A guitar tuner's button needs a light drag that stays even as the parts wear. Design the spring that makes it.

- Position: on a 4.47 mm stem with flats 3.48 mm apart, between a flat acetal washer and the button's flat seat, both 6.5 mm across.
- The button's screw, of 0.45 mm pitch, sets the gap between those faces to about 0.35 mm.
- Force at that gap: 10 to 20 N.
- A tuned string pushes with 100 N and closes the gap as far as the spring allows, for months at a time. The spring must recover when the string comes off.
- It turns with the stem and must not scrape the acetal.
- Its edge is exposed to sweat.
- Quantity: 300,000 a year.

In a gap of 0.35 mm a thin bowed washer still has useful travel. It is 0.25 mm spring steel, shown as fitted with 0.10 mm of bow left; free, the bow is 0.26 mm. I estimate 14 N at this height.

Pulled flat from its free radius of 20.3 mm, it strains by 0.125 / 20.3 = 0.62%. Hardened to 50 HRC it should just spring back; the margin is small and needs a test. It is blanked and bowed soft, then hardened, so that forming leaves no cracks. Copper plating keeps sweat off the steel while it is whole. Plating also puts hydrogen into steel this hard, which can crack it when a string holds it flat for months, so the washers must be baked at about 200 °C for 24 hours, starting within 4 hours of plating.

The smooth trough rests on the acetal, and the two raised edges bear on the button. The bore is 4.7 mm with flats 3.6 mm apart, which key it to the stem. They also widen the two bands that bend to 1.45 mm each; a plain round bore would leave 0.9 mm.

The model, in CadQuery:

```python
"""Spring washer. A bowed washer as fitted: its trough slides on z = 0, along y, and its two edges turn with the button."""

import cadquery as cq

WASHER_D = 6.5
WASHER_BORE = 4.7
SPRING_T, SPRING_H = 0.25, 0.35  # strip, and height as set by the button screw
SPRING_FLATS = 3.6  # they key it to the stem, and widen the two bands that bend
SPRING_BOW = SPRING_H - SPRING_T
SPRING_R = WASHER_D**2 / (8 * SPRING_BOW)


def flatted(d, flats):
    """A circle with two flats, which face along y."""
    return cq.Sketch().circle(d / 2).rect(d + 1, flats, mode="i")


bore = cq.Workplane("XY").placeSketch(flatted(WASHER_BORE, SPRING_FLATS)).extrude(1, both=True)

washer = (
    cq.Workplane("XZ")
    .center(0, SPRING_R + SPRING_T)
    .circle(SPRING_R + SPRING_T)
    .circle(SPRING_R)
    .extrude(WASHER_D, both=True)
    .intersect(cq.Workplane("XY").circle(WASHER_D / 2).extrude(2 * SPRING_H, both=True))
    .cut(bore)
)

result = washer
```
